The shaft takes torque from a worm gearbox to a crank. Positions run along its axis from the support bearing's outer face, plus toward the crank.

- Gearbox: hollow hub, 18 bore with a 6 mm keyway, from −147 to −69.
- Bearing: 17 × 30 × 7, from −7 to 0; its inner ring is 21.2 across and needs a shoulder behind it.
- Crank: 17 bore with a 5 mm keyway, 12 to 22.
- Link: up to 480 N square to the axis at 37 in normal running. Its pin on the crank is 30 off the axis, so the peak torque makes that 733 N.
- Proximity switch: 12 mm across, centred at −159.5, its tip 11 from the axis, senses at 4. It must give one pulse a turn.

Torque is 11 N·m, 22 at peak, at up to 200 turns a minute for hours each day. It runs indoors, dry. 300 a year.

Bending governs. The link's 480 N acts 40.5 mm from the bearing's middle: 19,440 N·mm on a 17 mm section (482 mm³) is 40 MPa, reversing. At the 22 N·m peak the link pulls 22,000 / 30 = 733 N, which makes 29,700 N·mm and 62 MPa. C45 carries even that for good, and its key seats stand up better than mild steel's.

The shaft is turned, 197 long. The 17.97 body slides into the gearbox. A 21 mm collar backs the bearing without overhanging its inner ring, whose seat is 17.01 for a light press. The crank's end is 16.97.

The short key bears on 10 × 2 mm, so the 22 N·m peak gives 2,590 / 20 = 129 MPa. The gearbox's keyway is 70 long.

The last 22 mm are cut to a half. The switch then sees steel at 2 mm or at 11, once a turn. Both keyways and this cut face one way, for one clamping in the mill.

The model, in OpenSCAD:

```openscad
// Crank shaft.

$fn = 96;
eps = 0.01;

THICK = 8;
HEAVY = 10;
GEAR_REACH = 100;
GEAR_BORE = 18;
SHAFT_L = 171;
SHAFT_END = 26;
SHAFT_SEAT = 17;
SHAFT_COLLAR = [21, 4];
SEAT_W = 7;
// keyways to DIN 6885: width, length, depth
LONG_KEY = [6, 70, 3.5];
LONG_KEY_Z = -THICK - GEAR_REACH;
SHORT_KEY = [5, 15, 3];
FLAG_L = 22;  // the shaft's free end is cut to a half: 2 from the crank's 4 mm switch when on, 11 when off
CRANK_GAP = 12;

collar = SHAFT_COLLAR[0];
wide = SHAFT_COLLAR[1];
body = GEAR_BORE - 0.03;
seat = SHAFT_SEAT;

// The body that a profile of [diameter, z] turns about z.
module turned(profile) {
    rotate_extrude()
        polygon([for (p = profile) [p[0] / 2, p[1]]]);
}

// Cutter for a keyway centred at z, opposite the crank's pin, in a shaft of diameter d.
module keyway(d, z, key) {
    wide = key[0];
    long = key[1];
    deep = key[2];
    translate([-d / 2, 0, z])
        rotate([0, -90, 0])
            translate([0, 0, -deep])
                linear_extrude(deep + eps)
                    hull()
                        for (side = [-1, 1])
                            translate([side * (long - wide) / 2, 0])
                                circle(d = wide);
}

// A box between the two numbers of x, y and z.
module block(x, y, z) {
    translate([x[0], y[0], z[0]])
        cube([x[1] - x[0], y[1] - y[0], z[1] - z[0]]);
}

difference() {
    turned([
        [0, -SHAFT_L], [body - 2, -SHAFT_L], [body, 1 - SHAFT_L],
        [body, -SEAT_W - wide], [collar, -SEAT_W - wide], [collar, -SEAT_W],
        [seat + 0.01, -SEAT_W], [seat + 0.01, 0],  // a 6903 bearing, k5
        [seat - 0.03, 0.5], [seat - 0.03, SHAFT_END - 0.5],
        [seat - 1, SHAFT_END], [0, SHAFT_END]
    ]);
    keyway(GEAR_BORE, LONG_KEY_Z, LONG_KEY);
    keyway(seat, CRANK_GAP + HEAVY / 2, SHORT_KEY);
    block([-GEAR_BORE, 0], [-GEAR_BORE, GEAR_BORE], [-SHAFT_L - eps, FLAG_L - SHAFT_L]);
}
```
